Two wheels of a heavy vehicle turn separately on one fixed axle. Distances are from its middle and hold for both ends.

- A gear case is pressed on from each end. Its bore is 75 mm, through a 22 mm wall, and its inner face must stop at 130 mm.
- The inner bearing is a 32012 (bore 60 mm) with its back face at 195 mm. It asks for an abutment of at least 69 mm diameter.
- The outer bearing is a 32010 (bore 50 mm) with its back face at 326 mm.
- The cones must slide, so that a KM9 nut (M45 × 1.5) can set them. Two washers, 5.25 mm thick together, lie under the nut. Their tongues are 5.8 mm wide and reach to 20 mm from the axis.
- Each wheel carries 13.4 kN at 295 mm, with shocks on rough yards.
- 120 a year.

The worst section is the 60 mm seat at the inner bearing. The wheel load acts 100 mm further out, which gives 1.34 kN m and 63 MPa. Shocks may double that, and the seat ends in a step with a radius of only 1 mm, so I choose 42CrMo4.

The diameters fall from the middle outward, so every part goes on from its own end. The middle is 82 mm thick, and its shoulders stop the gear cases at 130 mm. The press seats are 0.08 mm over the 75 mm bore. A step of 72 mm diameter then gives the inner cone its abutment.

The bearing seats are 0.02 mm under size, so the cones slide. The outer seat ends 1 mm short of the cone's back face, so the washer presses on the cone and not on the axle.

A 6 mm slot in each end, with its floor 19 mm from the axis, takes the tongues. The axle is 688 mm long. Both ends are turned, then all seats are ground in line. A grinding wheel can't cut a sharp inner corner, and what it left there would hold cone and gear case off their shoulders. So each 60 mm seat meets its shoulder in a 1 mm radius, which the cone's 1.5 mm corner clears. The gear case's bore has a sharp edge, so each press seat has an undercut there, 2.5 mm wide and 0.3 mm deep, that runs as deep into the shoulder, and the gear case stops at 130 mm. This leaves 16.7 mm of the seat to grip. The wheel load gives 55 MPa in the undercut, still less than at the 60 mm seat.

CAD program (FreeCAD, mm):

```python
"""Axle, along z from one end, so its middle is at z = 344; -y is up. Each end has a slot on top, for the tongues of the two washers behind the nut."""

import FreeCAD as App
import Part
from FreeCAD import Vector

SHRUNK = 0.08
SLIDING = 0.02
LEAD = 0.8
CASE_AT = 130
HUB_AT = 195
CASE_WALL = 20
HUB_L = 131
HUB_END = HUB_AT + HUB_L
AXLE_SEAT = 75
INNER_BEARING = (60, 95, 23)
OUTER_BEARING = (50, 80, 20)
CONE_SHOULDER = 72
CONE_RADIUS = 1  # at the shoulder; the cone's corner of 1.5 clears it
UNDERCUT = (3, 1.6)  # length and width of the slot-shaped section that is cut at each press seat's shoulder
UNDERCUT_DEPTH = 0.3  # in the seat and in the shoulder
NUT_THREAD = 45
AXLE_SLOT_W = 6
AXLE_SLOT_FLOOR = 19
HALF_AXLE = [(AXLE_SEAT + SHRUNK, CASE_WALL), (CONE_SHOULDER, HUB_AT - CASE_AT - CASE_WALL), (INNER_BEARING[0] - SLIDING, 27), (56, 82), (OUTER_BEARING[0] - SLIDING, 21), (42.5, 3), (NUT_THREAD, 16)]
AXLE = [*HALF_AXLE[::-1], (82, 2 * CASE_AT), *HALF_AXLE]
AXLE_L = sum(length for _, length in AXLE)


def step_line(steps, lead):
    """Points (r, z) along a row of steps, with each outer corner chamfered."""
    points, z = [], 0
    for k, (d, length) in enumerate(steps):
        before, after = (min(lead, (d - steps[j][0]) / 2) if 0 <= j < len(steps) else lead for j in (k - 1, k + 1))
        points += [(d / 2 - before, z), (d / 2, z + before)] if before > 0 else [(d / 2, z)]
        z += length
        points += [(d / 2, z - after), (d / 2 - after, z)] if after > 0 else [(d / 2, z)]
    return points


def half_section(points):
    corners = [Vector(r, 0, z) for r, z in points]
    return Part.Face(Part.makePolygon(corners + corners[:1]))


def turned(steps, lead=LEAD):
    """The half section of a turned piece."""
    length = sum(l for _, l in steps)
    return half_section(step_line(steps, lead) + [(0, length), (0, 0)])


def slot(center, between, width):
    """A slot-shaped face along z, with its round ends' centres this far apart."""
    r, h = width / 2, between / 2
    a, b = center + Vector(-r, 0, -h), center + Vector(r, 0, -h)
    c, d = center + Vector(r, 0, h), center + Vector(-r, 0, h)
    return Part.Face(Part.Wire([
        Part.Arc(a, center + Vector(0, 0, -h - r), b).toShape(),
        Part.LineSegment(b, c).toShape(),
        Part.Arc(c, center + Vector(0, 0, h + r), d).toShape(),
        Part.LineSegment(d, a).toShape(),
    ]))


axle = turned(AXLE).revolve(Vector(0, 0, 0), Vector(0, 0, 1), 360)

# The grinding wheel runs out into an undercut at each gear case's shoulder, and leaves a radius at each inner cone's
for way in (-1, 1):
    center = Vector((AXLE_SEAT + SHRUNK + UNDERCUT[1]) / 2 - UNDERCUT_DEPTH, 0, AXLE_L / 2 + way * (CASE_AT + UNDERCUT[0] / 2 - UNDERCUT_DEPTH))
    section = slot(center, UNDERCUT[0] - UNDERCUT[1], UNDERCUT[1])
    axle = axle.cut(section.revolve(Vector(0, 0, 0), Vector(0, 0, 1), 360))

for z in (AXLE_L / 2 - HUB_AT, AXLE_L / 2 + HUB_AT):
    rings = [e for e in axle.Edges if isinstance(e.Curve, Part.Circle) and abs(e.CenterOfMass.z - z) < 0.1]
    axle = axle.makeFillet(CONE_RADIUS, [min(rings, key=lambda e: e.Length)])

for z in (0, AXLE_L):
    section = slot(Vector(0, -AXLE_SLOT_FLOOR, z), AXLE_L - 2 * HUB_END, AXLE_SLOT_W)
    axle = axle.cut(section.extrude(Vector(0, -NUT_THREAD / 2, 0)))

result = axle
Part.show(result)
```
